- Body of an outdoor 12 kV fuse cutout. It carries a live fitting at each end and hangs from an earthed fitting at its middle. Datum: the middle of its long axis.
- Live fittings: a ribbed 16 mm steel shank at each end, entering from the fuse side. Its axis passes 139 mm along and 54 mm out, and leans 20°, so that its inner end lies 114 mm along and 14 mm beyond the long axis.
- Earthed fitting: a ribbed 19 mm steel shank, entering square from the opposite side and stopping 4 mm short of the long axis.
- Connection strips pass over the end faces, at least 40 mm from the axis.
- Live to earth: at least 120 mm through air and 200 mm along the surface; 42 kV at 50 Hz, 110 kV impulse.
- Load: 250 N along the body, acting 247 mm from its axis.
- At most 4.5 kg. Rain, frost and sun for 30 years. 20,000 a year.

The body must insulate for 30 years outdoors and hold three steel shanks. Glazed porcelain does this without a bonded skin. It is turned green, glazed and fired, and the holes are diamond-drilled.

Fired porcelain strays by some 3%, so nothing is fitted tightly to it. The holes are 25 mm at the ends and 36 mm at the middle, which leaves 4.5 and 8.5 mm round the shanks for cement. Flat lands surround them.

The end holes follow the shanks' 20° lean. The porcelain beyond them therefore grows from about 8 mm at the top of the cement to over 25 mm at the floor. The ends swell to 84 mm across to house them.

The core is 66 mm across. Even if one side took the whole moment, 250 x 247 / 28,200 gives 2.2 MPa, little for porcelain.

Four sheds on each side, up to 100 mm across, lengthen the surface path. I estimate 235 mm to earth, and at least 140 mm through air. Their roots are rounded, since sharp ones would start cracks.

CAD program (CadQuery, mm):

```python
"""Insulator."""

import cadquery as cq

BODY_HALF, CORE_R, ROOT_FILLET = 153, 33, 3
WAIST_R, WAIST_HALF, WAIST_FILLET = 48, 28, 11
SHEDS = [(44, 50), (63, 50), (82, 50), (100, 43)]  # place, radius
SHED_ROOT, SHED_TIP, SHED_FILLET = 13, 8, 4.4
BOSS_FOOT, BOSS_START, BOSS_R, END_R = 111, 116, 42.5, 39
BOSS_FILLET, TOP_FILLET, FOOT_FILLET = 6, 10, 3
INSERT_X = 135
END_KNEE, END_SLANT = 54, 20  # the end cavities slant away from the end faces
END_CAVITY = 25
END_FLOOR = -76
LAND_LOW = 35
MID_CAVITY, MID_FLOOR, MID_LEVEL = 36, 0, 44
TONGUE_T = 8


def rounded(corners):
    """A face through corners (x, y, radius)."""
    points = [(x, y) for x, y, _ in corners]
    face = cq.Sketch().polygon(points + points[:1])
    for x, y, radius in corners:
        if radius:
            corner = cq.selectors.NearestToPointSelector((x, y, 0))
            face = face.vertices(corner).fillet(radius).reset()
    return face


def turned_porcelain():
    half = [(WAIST_HALF, WAIST_R, WAIST_FILLET), (WAIST_HALF + 4, CORE_R, ROOT_FILLET)]
    for x, r in SHEDS:
        half += [(x - SHED_ROOT / 2, CORE_R, ROOT_FILLET), (x - SHED_TIP / 2, r, SHED_FILLET),
                 (x + SHED_TIP / 2, r, SHED_FILLET), (x + SHED_ROOT / 2, CORE_R, ROOT_FILLET)]
    half += [(BOSS_FOOT, CORE_R, ROOT_FILLET), (BOSS_START, BOSS_R, BOSS_FILLET)]
    left_end = [(-BODY_HALF, 0, 0), (-BODY_HALF, END_R, FOOT_FILLET)]
    right_end = [(BODY_HALF, END_R, TOP_FILLET), (BODY_HALF, 0, 0)]
    profile = rounded(left_end + [(-x, r, f) for x, r, f in reversed(half)] + half + right_end)
    body = cq.Workplane("XY").placeSketch(profile).revolve(360, (0, 0, 0), (1, 0, 0))

    # flat lands round the cavities
    for side in (1, -1):
        land = (
            cq.Workplane("XZ")
            .polyline([(side * BOSS_START, BOSS_R), (side * BODY_HALF, LAND_LOW), (side * BODY_HALF, BOSS_R)])
            .close()
            .extrude(WAIST_R, both=True)
        )
        body = body.cut(land)
    mid_land = (
        cq.Workplane("XZ")
        .center(0, -MID_LEVEL - WAIST_R / 2)
        .rect(2 * WAIST_HALF, WAIST_R)
        .extrude(WAIST_R, both=True)
    )
    return body.cut(mid_land)


def cavity(d, floor, top):
    return (
        cq.Workplane("XZ")
        .polyline([(0, floor - 0.3 * d), (d / 2, floor), (d / 2, top), (0, top)])
        .close()
        .revolve(360, (0, 0, 0), (0, 1, 0))
    )


def end_cavity():
    return (
        cavity(END_CAVITY, END_FLOOR, 0)
        .rotate((0, 0, 0), (0, 1, 0), END_SLANT)
        .translate((INSERT_X + TONGUE_T / 2, 0, END_KNEE))
    )


insulator = turned_porcelain()
for turn in (0, 180):
    insulator = insulator.cut(end_cavity().rotate((0, 0, 0), (0, 0, 1), turn))
insulator = insulator.cut(
    cavity(MID_CAVITY, MID_FLOOR, 2 * WAIST_R).rotate((0, 0, 0), (1, 0, 0), 180)
)

result = insulator
```
